On a harvesting robot's upright, a stereo camera of 90 × 25 × 25 mm and 75 g must look out at the row, standing on end and tilted 28° upward, and must keep that angle when canes knock it. The post has a flat face with a slot 8.2 mm wide and lips 2.2 mm deep, and an M6 thread in the slot is the datum: the camera's middle lies 24 mm out from the face, its back 11 mm toward the row, with an M3 thread in the middle of its back and a USB socket 26 mm below that, whose moulded plug measures 14 mm across its corners. It works in damp, dusty tunnels; 48 of this hand are needed a year.

One screw alone would let the camera swing, so two tongues on the back lie in the post's slot and set the 28°. They are 7.9 mm wide in 8.2 mm and span 31 mm, so the angle can stray by only about half a degree.

Slanted tongues, a deep cradle and screw ways from two sides would take several set-ups on a mill. Powder printing in PA12 makes them in one piece, and 48 a year don't justify a mould.

The cradle leaves 0.4 mm round the camera, with walls of about 2.6 mm on the outer side and ends. Its rim stands 4 mm past the lenses and guards them from canes. A round-ended window opens each end.

The M6 head bears on 4 mm of nylon at the bottom of an 11.5 mm way, and the M3 head on 3 mm. A 16 mm square opening passes the moulded plug, so the lead can be changed without cutting it.

CAD program (build123d, mm):

```python
"""Camera mount."""

from functools import cache
from build123d import *

RIGHT = (1, 0, 0)
FRONT = (0, -1, 0)
SIDES = (-1, 1)
ON_BASE = (Align.CENTER, Align.CENTER, Align.MIN)
CUT = Mode.SUBTRACT
CLEAR = {1.6: 1.8, 2: 2.4, 2.5: 3, 3: 3.4, 4: 4.5, 5: 5.5, 6: 6.6, 8: 9}
PLUG_WAY = 16
ROW_CAMERA_TILT = 28
ROW_CAMERA_OFFSET = (36, 24)
ROW_CAMERA_LEAD, TONGUE = 26, (7.9, 2, 11)  # a tongue has 0.3 of play in the post's slot
CRADLE_WINDOW = 18  # from the cradle's floor; the wall at its rim is 2 thick
DEPTH_CAMERA = (90, 25, 25)


def facing(at, way):
    """A place whose z points along way."""
    return Plane(at, z_dir=way).location


def rod(d, at, way, length, mode=Mode.ADD):
    with Locations(facing(at, way)):
        Cylinder(d / 2, length, align=ON_BASE, mode=mode)


@cache
def make_camera_mount():
    """A cradle that turns its camera toward the row: it looks along -x. Its back lies on the post at y = 0, with the M6 thread at the origin.
    It is drawn untilted, with z along the camera's length: the post's slot leans 28 degrees from z, its upper end toward -x."""
    x, y = ROW_CAMERA_OFFSET
    length, depth, height = DEPTH_CAMERA
    with BuildPart() as mount:
        with BuildSketch(Plane.XZ):
            Polygon((14, -16), (14, 16), (depth - x + 3, length / 2 - 8), (-x + 6, length / 2 + 3), (-x - 4, length / 2 + 3), (-x - 4, -length / 2 - 3), (-x + 6, -length / 2 - 3), (depth - x + 3, 8 - length / 2), align=None)
            fillet(vertices(), 3)
        extrude(amount=y + height / 2 + 3)
        with BuildSketch(Plane.YZ.offset(depth - x)), Locations((-y, 0)):
            SlotOverall(length + 0.8, height + 0.8, rotation=90)
        extrude(amount=-depth - 4, mode=CUT)
        with BuildSketch(), Locations((depth - x, -y)):
            SlotOverall(2 * CRADLE_WINDOW, height)
            split(bisect_by=Plane.YZ.offset(depth - x), keep=Keep.BOTTOM)
        extrude(amount=length, both=True, mode=CUT)
        rod(CLEAR[6], (0, 0, 0), FRONT, 4, CUT)
        rod(11.5, (0, -4, 0), FRONT, 50, CUT)
        rod(CLEAR[3], (depth - x, -y, 0), RIGHT, 3, CUT)
        rod(7, (depth - x + 3, -y, 0), RIGHT, 30, CUT)
        with BuildSketch(Plane.YZ.offset(depth - x)), Locations((-y, -ROW_CAMERA_LEAD)):  # the USB-C plug, 12.3 x 6.5, goes in here
            RectangleRounded(PLUG_WAY, PLUG_WAY, 3)
        extrude(amount=30, mode=CUT)
        with Locations(Rot(0, -ROW_CAMERA_TILT, 0)), Locations(*[(0, TONGUE[1] / 2, side * (TONGUE[2] / 2 + 4.5)) for side in SIDES]):
            Box(*TONGUE)  # they lie in the post's slot, and fix the tilt
    return mount.part


result = make_camera_mount()
```
